A mapping camera of up to 0.3 kg lies level in an aircraft's bay under a hinged lid that slopes down aft at 6.5 degrees, and two of these pieces, centred 30 mm either side of the centreline, stop it from jumping out of its holder. Each fits in a flat recess 30 x 50 mm in the lid's underside, where the gap down to the camera is 5.6 mm at the piece's middle; the camera's back is 74 x 48 mm, with a shallow hollow over its central 44 x 34 mm that gives no support. Taking 4 g upward in a bounce, the pair must hold 12 N without marking the camera, and the lid must still close freely; 600 are needed a year.

The gap is a wedge, so the pad is one too: its upper face lies square on the lid and its lower face is cut at 6.5 degrees, level with the camera. It is sliced from an EPP foam strip with one straight and one slanted cut, and needs no tool of its own.

The pad is 5.3 mm thick at its middle, 7.6 at the front and 3.0 at the rear. That leaves 0.3 mm over the camera, so the lid closes without force and the camera can hardly start to move.

At 12 mm wide, the pad spans 24 to 36 mm from the centreline, on the camera's solid rim and clear of the hollow. Its 40 mm length stays within the camera's 48. Each pad carries 6 N on 480 mm², or 0.013 MPa, which soft foam bears without damage.

CAD program (CadQuery, mm):

```python
"""Camera pad. A wedge under the sloping hatch that keeps the camera down"""

import math
import cadquery as cq

DECK_SLOPE = 6.5
PAD = (12, 40, 5.3)


def tan(degrees):
    return math.tan(math.radians(degrees))


wide, long, thick = PAD
more = long / 2 * tan(DECK_SLOPE)
result = (
    cq.Workplane("YZ")
    .polyline([(-long / 2, 0), (long / 2, 0), (long / 2, more - thick), (-long / 2, -more - thick)])
    .close()
    .extrude(wide / 2, both=True)
)
```
